- Pivot pin for the swinging wheel carriers of a warehouse vehicle; three in each, so 600 a year.
- Datum: outer face of the lug at the keeper's end.
- It passes through two lugs, 8 mm thick, with reamed 20 mm holes. Their outer faces are 102 mm apart in two places and 100 mm in the third.
- Between them a hub turns on two PTFE-lined bushes of 20 mm bore, each bearing over 20 mm of length. The hub's ends are 2 mm from the lugs.
- A keeper plate, 4 mm thick, is screwed flat on the datum face and reaches 3 mm into the pin's outline. It must stop the pin from sliding and turning.
- Motion: up to 2.5° each way, all day, without grease.
- The pin must go in and out from the keeper's end.
- Load: 3.6 kN across the hub, acting up to 58 mm from the hub's middle.

Small swings without grease need a hard, smooth surface against the PTFE lining. So the pin is C45 bright bar, ground and hard-chromed.

The load acts outside the lugs, so the nearer lug takes 3,600 × 105/94 = 4,020 N. At 16 mm from its bush's middle that is 64 N m, and a 20 mm pin sees 82 MPa. The bush takes 3,600 × 89/62 = 5,170 N, or 13 MPa.

The diameter is 19.96 mm, so the pin slides through the reamed holes by hand, and 1 mm chamfers lead it in.

A flat-bottomed slot, 4.4 mm wide and 3.1 mm deep, takes the keeper's edge. The slot's sides stop the pin from sliding and its flat bottom stops it from turning. As drawn, 0.1 mm between the flat and the keeper would let the pin turn 0.8° each way in the lugs. The keeper's screw holes are 0.5 mm wider than the screws, so push it against the flat before tightening them; then all movement stays in the bushes. The pin runs on 6 mm beyond the keeper, which leaves a shoulder to hold it and an end to pull. At 112 mm overall, one pin suits all three places.

CAD program (CadQuery, mm):

```python
"""Rocker pin."""

import cadquery as cq

ROCKER_Y = 246
ROCKER_T = 12
GEARBOX_V = ROCKER_Y + ROCKER_T
HUB_L = 82
ROCKER_PIN_D = 20
LUG_PLATE = 8
LUG_GAP = 2
LUG_YS = (GEARBOX_V - HUB_L - LUG_GAP - LUG_PLATE, GEARBOX_V + LUG_GAP)  # each lug's face toward the keeper's end
KEEPER_T = 4
KEEPER_BITE = 3
KEEPER_PLAY = 0.2
PIN_END = 6
ROCKER_PIN_L = LUG_YS[1] + LUG_PLATE - LUG_YS[0]
FIT = 0.04  # taken off a shaft that slides in
BREAK = 0.5  # half the pin's lead-in chamfer


d, end = ROCKER_PIN_D - FIT, -KEEPER_T - PIN_END
keeper_slot = (
    cq.Workplane("XY", origin=(0, ROCKER_PIN_D / 2, -KEEPER_T - KEEPER_PLAY))
    .rect(d, 2 * KEEPER_BITE + KEEPER_PLAY)
    .extrude(KEEPER_T + 2 * KEEPER_PLAY)
)
pin = (
    cq.Workplane("XY", origin=(0, 0, end))
    .circle(d / 2)
    .extrude(ROCKER_PIN_L - end)
    .faces("<Z or >Z")
    .edges()
    .chamfer(2 * BREAK)
    .cut(keeper_slot)
)

result = pin
```
